This sleeve slides on a fire nozzle and changes its spray from jet to fog. Positions are along the jet line from the elevation axis, with the sleeve 5 mm short of fully forward; from there it also goes 25 mm back.

- Barrel: 109 mm, with a guide ring of 109.5 mm at 346.
- Seat: 141.7 mm, from 413.5 to 439, with a guide ring of 142.2 mm at 418.5 and an O-ring at 426.
- Water leaves the seat's 136 mm front rim as a sheet, 50° off the jet line.
- Actuator rod: a 17 mm eye at 388, its seat 71 mm from the jet line, with an M6 screw; 1,200 N at most.
- Fixed parts: a collar up to 284; the actuator up to 335, 71 mm out; its bracket up to 370, 77 mm out.

Outdoors, fresh water, often knocked. Keep it light. 200 a year.

All working faces are round, so the sleeve is turned, from 6061 for weight, and anodised black.

Two bores run on the guide rings: 109.6 mm on the barrel and 142.3 mm on the seat. Fully forward, the front bore reaches 24 mm past the seat and turns the sheet into a jet. Then it flares to 163 mm. Drawn back, the mouth stands 7 mm ahead of the seat, and the sheet passes 5 mm inside its rim: fog.

The outside grows in steps, so that each clears its neighbour when the sleeve is back. The 120 mm part slides under the actuator. The 144 mm part stops 17 mm ahead of the actuator and passes inside the bracket, and the 167 mm part stops 6 mm ahead of the bracket. Its thick wall takes the knocks.

At the eye the wall is 17 mm, enough for an M6 thread 11 mm deep under a small spot face. Fully forward, the inner shoulder stays 4.5 mm off the seat.

The part in FreeCAD (millimetres):

```python
"""Spray sleeve."""

import math
import FreeCAD as App
import Part
from FreeCAD import Vector

PITCH = {3: 0.5, 4: 0.7, 5: 0.8, 6: 1, 16: 2}
EDGE = 0.5  # broken edges, and the spot face's room round the eye
LEAD_IN = 2  # length of the 20 degree cones that the rings pass
SEAT_BACK = 413.5
SLEEVE_STEPS = ((120, 335), (144, 377), (167, 401))  # diameter, and where it begins
MOUTH_Z, MOUTH_D, FLARE_Z = 471, 163, 458
SLEEVE_GUIDE_D, SLEEVE_GUIDE_END, SLEEVE_ROOM_D, SLEEVE_BORE = 109.6, 396, 132, 142.3
JET = 5
OVERRUN = 4.5
EYE_Z = 388
EYE_D = 17
EYE_SEAT = 71
EYE_TAP_L = 11


def tan(degrees):
    return math.tan(math.radians(degrees))


LEAD_OUT = 2 * LEAD_IN * tan(20)  # what a lead-in adds to a diameter


def half_section(*corners):
    """Half of a round piece, on the XZ plane. A corner is (diameter, z) or (diameter, z, chamfer)."""
    points = [Vector(c[0] / 2, 0, c[1]) for c in corners]
    outline = []
    for k, (corner, point) in enumerate(zip(corners, points)):
        sides = (points[k - 1], points[(k + 1) % len(points)])
        outline += [point + (side - point).normalize() * corner[2] for side in sides] if len(corner) > 2 else [point]
    return Part.Face(Part.makePolygon(outline + [outline[0]]))


def blind_hole(d, depth):
    """A drilled hole from z = 0 down, with the drill's point."""
    profile = half_section((0, 1), (d, 1), (d, -depth), (0, -depth - d / 2 / tan(59)))
    return profile.revolve(Vector(0, 0, 0), Vector(0, 0, 1), 360)


def tap_drill(d, pitch=None):
    return round(d - (pitch or PITCH[d]), 1)


def tapped_hole(d, depth, pitch=None):
    """A blind thread from z = 0 down, with its tap drill two pitches deeper."""
    pitch = pitch or PITCH[d]
    thread = Part.makeCylinder(d / 2, depth, Vector(0, 0, -depth))
    return blind_hole(tap_drill(d, pitch), depth + 2 * pitch).fuse(thread).removeSplitter()


(d1, z1), (d2, z2), (d3, z3) = SLEEVE_STEPS
shoulder = SEAT_BACK - JET - OVERRUN
profile = half_section((SLEEVE_GUIDE_D + LEAD_OUT, z1), (d1, z1, EDGE), (d1, z2), (d2, z2, EDGE), (d2, z3), (d3, z3, EDGE), (d3, MOUTH_Z, EDGE), (MOUTH_D, MOUTH_Z),
                       (SLEEVE_BORE, FLARE_Z), (SLEEVE_BORE, shoulder), (SLEEVE_ROOM_D, shoulder), (SLEEVE_ROOM_D, SLEEVE_GUIDE_END + 6),
                       (SLEEVE_GUIDE_D + LEAD_OUT, SLEEVE_GUIDE_END), (SLEEVE_GUIDE_D, SLEEVE_GUIDE_END - LEAD_IN), (SLEEVE_GUIDE_D, z1 + LEAD_IN))
sleeve = profile.revolve(Vector(0, 0, 0), Vector(0, 0, 1), 360)

eye = App.Placement(Vector(EYE_SEAT, 0, EYE_Z), App.Rotation(Vector(0, 1, 0), 90))
spot_face = Part.makeCylinder(EYE_D / 2 + EDGE, EYE_D)
for tool in (spot_face, tapped_hole(6, EYE_TAP_L)):
    sleeve = sleeve.cut(tool.transformed(eye.toMatrix()))

result = sleeve.removeSplitter()
Part.show(result)
```
